A sound sensor hangs on the flank of a toy rover's controller, and this is the lower part of its housing. Its datum is the middle of its top edge, where a cover closes it; x points to the controller, y to the rear. The controller's wall stands at x = 12.1, with two snap pins 8 mm below the datum at y = ±8: shank 4.78 mm, tip 7.9 mm and bead 7.35 mm from the middle of the collar. The collar is 5.9 mm across and 1.5 mm thick, with its middle at x = 12, so it reaches into this part as far as x = 11.25. A beam passes 12.3 mm below the datum. Inside lies a board 20 mm square and 0.8 thick, underside at z = -2.1. Its plug leaves to the rear through a tongue on the cover, 9 mm wide, and sound comes in from the side away from the controller. We make 30,000 a year.

The pins lie well below the board, so the base is a shallow tray on two legs. The tray is 23.8 mm square and 4 mm high with 1.2 mm walls. The legs reach down to 11.9 mm, which leaves 0.4 mm over the beam.

Each leg is 7 mm thick, the depth at which a pin's bead comes free and snaps behind it. The gap between the legs gives the bead its room. Three holes at 8 mm pitch run through each leg, so bricks can also be pinned to the outer side.

Four corner pads and a round boss, 0.7 mm high, carry the board. One small screw through the boss, from below, holds board and cover.

The rear wall is notched for the cover's tongue. Two 1.6 mm sound holes lie half in the top edge, so they need no core of their own.

The piece is moulded in ABS, and two slides form the pin holes.

The model, in FreeCAD:

```python
"""Sensor base. A tray on two legs with three pin holes each."""

import math
import FreeCAD as App
import Part
from FreeCAD import Vector

PITCH = 8
HOLE, CBORE, CBORE_DEPTH = 4.9, 6.2, 0.8
END_PLAY = 0.1
DRAFT = 0.6
BOSS = 4.4
SMALL_CLEARANCE = 1.8
BOX_AT = Vector(0, 12, 56)
BOX_R = 0.8
SOCKET_DEPTH = 7
SIDE_ZS = (-12, -4)
UNIT_W, UNIT_WALL = 23.8, 1.2
SENSOR_SEAM = 60
SENSOR_TRAY_H = 4
SENSOR_LEG_H = 11.9
SENSOR_BOARD = 20
SENSOR_BOARD_Z = -2.1
MIC_HOLE, MIC_YS = 1.6, (-7, 7)
TONGUE_W = 9
X, Z = Vector(1, 0, 0), Vector(0, 0, 1)


def lean(height, angle=DRAFT):
    """How far a drafted wall leans over that height."""
    return height * math.tan(math.radians(angle))


def socket_hole(origin, z, depth):
    """A pin hole that goes down from a face at the origin, against z, counterbored on that face only."""
    r, c = HOLE / 2, CBORE / 2
    hole = Part.makeCylinder(r, depth, origin - z * depth, z)
    cbore = Part.makeCone(c, c + lean(END_PLAY + CBORE_DEPTH), END_PLAY + CBORE_DEPTH, origin - z * CBORE_DEPTH, z)
    return hole.fuse(cbore)


def outline(center, width, length, radius):
    """A level rectangle about the center, with rounded corners if it has a radius."""
    x, y = width / 2 - radius, length / 2 - radius
    corners = [center + Vector(*p) for p in ((x, y, 0), (-x, y, 0), (-x, -y, 0), (x, -y, 0))]
    if not radius:
        return Part.makePolygon(corners + corners[:1])
    arcs = [Part.makeCircle(radius, p, Z, 90 * i, 90 * (i + 1)) for i, p in enumerate(corners)]
    edges = []
    for i, arc in enumerate(arcs):
        following = arcs[(i + 1) % 4]
        edges += [arc, Part.makeLine(arc.valueAt(arc.LastParameter), following.valueAt(following.FirstParameter))]
    return Part.Wire(edges)


def drafted(origin, side, width, length, height, radius=0.0, inward=True):
    """A block that rises (side 1) or hangs (side -1) from the origin and narrows (or, not inward, widens) by the draft."""
    inset = lean(height) if inward else -lean(height)
    near = outline(origin, width, length, radius)
    far = outline(origin + Z * (side * height), width - 2 * inset, length - 2 * inset, radius - inset if radius else 0)
    return Part.makeLoft([near, far], True, True)


def unit_block(side, height, inset):
    return drafted(Vector(0, 0, 0), side, UNIT_W - 2 * inset, UNIT_W - 2 * inset, height - inset, max(BOX_R - inset, 0))


SENSOR_LEG_X, SENSOR_HOLE_Z, SENSOR_FLOOR = UNIT_W / 2 - SOCKET_DEPTH / 2, BOX_AT.z + SIDE_ZS[1] - SENSOR_SEAM, UNIT_WALL - SENSOR_TRAY_H


def sensor_openings():
    """The holes for sound, half in each shell."""
    return [Part.makeCylinder(MIC_HOLE / 2, 3 * UNIT_WALL, Vector(-UNIT_W / 2 - UNIT_WALL, y, 0), X) for y in MIC_YS]


def tongue_notch():
    """The gap in a sensor's rear wall that takes the cover's tongue"""
    return drafted(Vector(0, UNIT_W / 2, SENSOR_FLOOR), 1, TONGUE_W + END_PLAY, 4 * UNIT_WALL, -SENSOR_FLOOR, inward=False)


slant, stand = lean(SENSOR_TRAY_H), SENSOR_BOARD_Z - SENSOR_FLOOR

part = unit_block(-1, SENSOR_TRAY_H, 0)
for opening in [unit_block(-1, SENSOR_TRAY_H, UNIT_WALL), tongue_notch(), *sensor_openings()]:
    part = part.cut(opening)

for s in (-1, 1):
    leg = drafted(Vector(s * (SENSOR_LEG_X - slant / 2), 0, -SENSOR_TRAY_H), -1, SOCKET_DEPTH - slant, UNIT_W - 2 * slant, SENSOR_LEG_H - SENSOR_TRAY_H, BOX_R)
    part = part.fuse(leg).removeSplitter()

# the board lies on these
stands = [Part.makeCylinder(BOSS / 2 + 0.5, stand, Vector(0, 0, SENSOR_FLOOR))]
for sx in (-1, 1):
    for sy in (-1, 1):
        x, y = sx * (SENSOR_BOARD - 1) / 2, sy * (SENSOR_BOARD - 1) / 2
        stands.append(Part.makeBox(3, 3, stand, Vector(x - 1.5, y - 1.5, SENSOR_FLOOR)))
part = part.multiFuse(stands).removeSplitter()

part = part.cut(Part.makeCylinder(SMALL_CLEARANCE / 2, 4 * SENSOR_TRAY_H, Vector(0, 0, -2 * SENSOR_TRAY_H)))
for s in (-1, 1):
    for y in (-PITCH, 0, PITCH):
        part = part.cut(socket_hole(Vector(s * UNIT_W / 2, y, SENSOR_HOLE_Z), X * s, PITCH))

result = part.removeSplitter()
Part.show(result)
```
